The suction fan of a robot vacuum spins at up to 14,000 rpm and would make the whole chassis hum if it stood on it directly. Design the soft layer between the two.

All sizes are from the fan's axis. The fan's base is a flat ring, 32.2 to 36 mm in radius, with two opposite ears 9 mm wide centred at 41.5 mm. Air flows down inside the ring and must not be obstructed. The chassis carries the ring at four places: a boss under each ear, and a short rib halfway between them on either side. A spigot of 4.4 mm stands up from each boss through the ear. The screws tighten against the spigots' tops, so the gap between fan and chassis is always 1.7 mm.

The air is filtered and warm. Assembly is by hand, from above, 50,000 times a year.

The layer under the fan can be a flat ring, so it is cut from sheet with a steel-rule die; a rubber mould would add cost and nothing else. EPDM stands warm air for years.

The sheet is 2 mm thick. In the 1.7 mm gap it is squeezed by about 15%: enough to keep the fan from rattling, while the rubber stays soft. Since the screws stop on the spigots, nobody can crush it by overtightening.

The ring alone doesn't keep the hum out of the chassis, though. It presses the fan's ears up against the screws' heads with no rubber between, and the heads pass the vibration on to the spigots. So each head gets a washer of the same 2 mm EPDM under it, 9 mm across with a 4.8 mm hole. The die cuts both washers from the waste beside the ears and leaves each joined to its ear by a bridge 1 mm wide, so that seat and washers come as one piece. The bridges are torn by hand, and their stubs stay out of the air. They need spigots that are 1.7 mm taller, which I ask of the chassis' designer. Ring and washer, 4 mm together, are then held in 3.4 mm, which is again 15%; the washers give slightly more than the ring, since they bear on a smaller area.

The ring runs from 32.5 to 36.5 mm in radius. Its inner edge stays just outside that of the fan's base, so it doesn't reach into the air. Two ears 9 mm wide follow those of the fan, with 4.8 mm holes that drop over the spigots with 0.2 mm all round and place the seat by themselves. One closed ring is also quicker to fit than four loose pads, and it can't go missing at one support. The two washers are torn off before the ring is laid in, and are dropped over the spigots once the fan is in; a forgotten one shows at once, since its ear stays loose under the head.

The part in CadQuery (millimetres):

```python
"""Fan seat, with the washers for its screws."""

import cadquery as cq

LEFT, RIGHT = -1, 1
SIDES = (LEFT, RIGHT)


def both(*places):
    """Each place on the left and on the right."""
    return [(x, side * y) for x, y in places for side in SIDES]


FAN_EAR_Y = 41.5
FAN_R = 33
FAN_SEAT_T = 2
FAN_SPIGOT_D = 4.4
WASHER_D, WASHER_X = 9, 11


def fan_ring(inner, outer):
    ears = cq.Workplane("XY").slot2D(2 * FAN_EAR_Y + 9, 9, 90).extrude(FAN_SEAT_T)
    return (
        cq.Workplane("XY")
        .circle(outer)
        .extrude(FAN_SEAT_T)
        .union(ears)
        .cut(cq.Workplane("XY").circle(inner).extrude(FAN_SEAT_T))
        .pushPoints(both((0, FAN_EAR_Y)))
        .circle(FAN_SPIGOT_D / 2 + 0.2)
        .cutThruAll()
    )


def head_washers():
    """They go under the screws' heads, and hang on the ears by bridges until they are torn off."""
    bridges = (
        cq.Workplane("XY")
        .pushPoints(both((WASHER_X / 2, FAN_EAR_Y)))
        .rect(3, 1)
        .extrude(FAN_SEAT_T)
    )
    return (
        cq.Workplane("XY")
        .pushPoints(both((WASHER_X, FAN_EAR_Y)))
        .circle(WASHER_D / 2)
        .extrude(FAN_SEAT_T)
        .union(bridges)
        .pushPoints(both((WASHER_X, FAN_EAR_Y)))
        .circle(FAN_SPIGOT_D / 2 + 0.2)
        .cutThruAll()
    )


result = fan_ring(FAN_R - 0.5, FAN_R + 3.5).union(head_washers())
```
